This door closes the battery well in a robot vacuum's underside. Millimetres from the robot's centre on the floor: x left, y rear, z up.

- Recess: x -57.8 to 29.8, y -111.3 to -35.7, corners 4.3, ceiling z 12.8, with a notch in its rear edge at x -20.3 to -7.7, open to y -34.1. The robot's underside is at z 11.
- A caster well, 49.5 in diameter about (0, -120.3), cuts into the recess and stays open.
- Battery opening: 71 × 39 about (-14.5, -69.5). The 200 g pack's two lower cells, 9.3 either side of its middle, rest at z 13.6.
- The chassis offers pilot holes for 2.2 screws at (-44, -41.5) and (16, -41.5), in pockets 6.9 wide with seats at z 15. It also has two ledges at x -42 and -31, front side, rear face y -111.3, top z 24, reached through 7 mm slots.
- Opened only with a tool. Nothing may hang below z 11.
- Stranded on a sill, it carries 29 N.
- Carries a rating label.
- 300,000 yearly.

I mould it in ABS as a plate 1.8 mm thick, flush with the underside. Under the label's 0.3 mm field 1.5 mm remains. 29 N in the middle of the 39 mm span, spread over 71 mm, bends that to about 11 MPa, which ABS carries easily.

The caster well removes the middle of the front edge, so both hooks stand on the long piece left beside it. Their barbs overlap the ledges by 0.9 mm. Over some 11 mm of free length that strains the hook about 1.4 % as it snaps in. Swinging the rear edge down moves the barbs off the ledges, so the two screws at the rear are all that needs a tool. A tab fills the notch in the rear edge. The hooks' flanks taper by 4 degrees, which lets mould steel shut beside them.

The screw heads sit in cups with their seats 2.2 mm above the underside, so nothing scrapes. Two ribs, one under each lower cell, rise to 13.6 mm and carry the pack.

The model, in build123d:

```python
"""Battery door."""

from math import hypot, radians, tan
from build123d import *

DRAFT = 0.55
SHUT_DRAFT = 4  # where steel shuts on steel
CLEAR_S = 2.5
UNDER_Z = 11
CASTER = (0, -120.3)
CASTER_WELL = 49.5
DOOR_X, DOOR_Y, DOOR_T = (-57.5, 29.5), (-111, -36), 1.8
DOOR_SCREWS, DOOR_HOOKS, DOOR_HOOK_Z, DOOR_HOOK_W = [(-44, -41.5), (16, -41.5)], (-42, -31), 24, 6.6
CELL_X = (-50.2, 21.2)
CELL_Y = (-89, -50)
ADD, CUT, KEEP = Mode.ADD, Mode.SUBTRACT, Mode.INTERSECT
FRONT_VIEW = Plane.XZ


def outline(*steps):
    """A face through corners (x, y), rounded corners (x, y, radius) and arcs (x via, y via, x to, y to)."""
    with BuildSketch() as sketch:
        with BuildLine():
            at = steps[0][:2]
            for step in steps[1:]:
                to = step[2:] if len(step) == 4 else step[:2]
                ThreePointArc(at, step[:2], to) if len(step) == 4 else Line(at, to)
                at = to
            if hypot(at[0] - steps[0][0], at[1] - steps[0][1]) > 1e-6:
                Line(at, steps[0][:2])
        make_face()
        for x, y, r in (step for step in steps if len(step) == 3):
            fillet(sketch.vertices().sort_by_distance((x, y, 0))[0], r)
    return sketch.sketch


def rect(xs, ys, r=0):
    with BuildSketch() as sketch:
        with Locations((sum(xs) / 2, sum(ys) / 2)):
            w, h = abs(xs[1] - xs[0]), abs(ys[1] - ys[0])
            RectangleRounded(w, h, r) if r else Rectangle(w, h)
    return sketch.sketch


def span(middle, size):
    return middle - size / 2, middle + size / 2


def grown(ends, by):
    return ends[0] - by, ends[1] + by


def disc(at, d, bore=0):
    with BuildSketch() as sketch:
        with Locations(at):
            Circle(d / 2)
            if bore:
                Circle(bore / 2, mode=CUT)
    return sketch.sketch


def discs(points, d, bore=0):
    return [disc(at, d, bore) for at in points]


def prism(sketch, a, b, draft=DRAFT, on=Plane.XY):
    """The sketch drawn out from level a to level b, narrowing by the draft as it goes."""
    way = on.z_dir * (1 if b > a else -1)
    solids = extrude(on.offset(a) * sketch, abs(b - a), dir=way, mode=Mode.PRIVATE).solids()
    if not draft:
        return list(solids)
    flanks = lambda solid: [f for f in solid.faces() if abs(f.normal_at().dot(way)) < 0.01]
    return [solid.draft(flanks(solid), Plane(on.offset(a).origin, z_dir=way), draft) for solid in solids]


def rise(sketches, a, b, mode=ADD, draft=DRAFT, on=Plane.XY):
    """Extrudes one sketch or several from height a to height b."""
    add([solid for sketch in (sketches if isinstance(sketches, list) else [sketches]) for solid in prism(sketch, a, b, draft, on)], mode=mode)


def along_x(sketches, a, b, mode=ADD, draft=0):
    """The same along X, with sketches in y and z."""
    rise(sketches, a, b, mode, draft, Plane.YZ)


def along_y(sketches, a, b, mode=ADD, draft=0):
    """The same along Y, with sketches in x and z."""
    rise(sketches, -a, -b, mode, draft, FRONT_VIEW)


def pierce(sketches, a, b):
    """A short opening with straight sides."""
    rise(sketches, a, b, CUT, 0)


def door_outline(more=0):
    return rect(grown(DOOR_X, more), grown(DOOR_Y, more), 4 + more)


def door_hook_flanks(x):
    """A hook seen from the front: it tapers from its root."""
    half = lambda z: DOOR_HOOK_W / 2 - (z - UNDER_Z) * tan(radians(SHUT_DRAFT))
    return outline(*[(x + side * half(z), z) for side, z in ((-1, UNDER_Z), (1, UNDER_Z), (1, DOOR_HOOK_Z + 3), (-1, DOOR_HOOK_Z + 3))])


with BuildPart() as door:
    rise([door_outline(), rect((-20, -8), (-40, -34.5))], UNDER_Z, UNDER_Z + DOOR_T, draft=0)
    pierce(disc(CASTER, CASTER_WELL + 0.4), 9, 15)
    pierce(rect((-53.5, 26), (-91.5, -47), 2), 9, UNDER_Z + 0.3)  # field for the rating label
    rise(discs(DOOR_SCREWS, 6.6), UNDER_Z + 1, 15, draft=0)
    pierce(discs(DOOR_SCREWS, 4.8), 9, 13.2)
    pierce(discs(DOOR_SCREWS, CLEAR_S), 9, 16)
    rise([rect(grown(CELL_X, -4), span(sum(CELL_Y) / 2 + s * 9.3, 1.2)) for s in (1, -1)], UNDER_Z + 1, 13.6, draft=0)
    y, z = DOOR_Y[0], DOOR_HOOK_Z
    for x in DOOR_HOOKS:
        with BuildPart(mode=Mode.PRIVATE) as hook:
            along_x(outline((y, 12), (y + 1.3, 12), (y + 1.1, z + 2.6), (y + 0.4, z + 2.6), (y - 1.2, z + 0.5), (y - 1.2, z + 0.05), (y - 0.12, z + 0.05)), *span(x, DOOR_HOOK_W))
            along_y(door_hook_flanks(x), *span(y, 4), KEEP)
        add(hook.part)

result = door.part
```
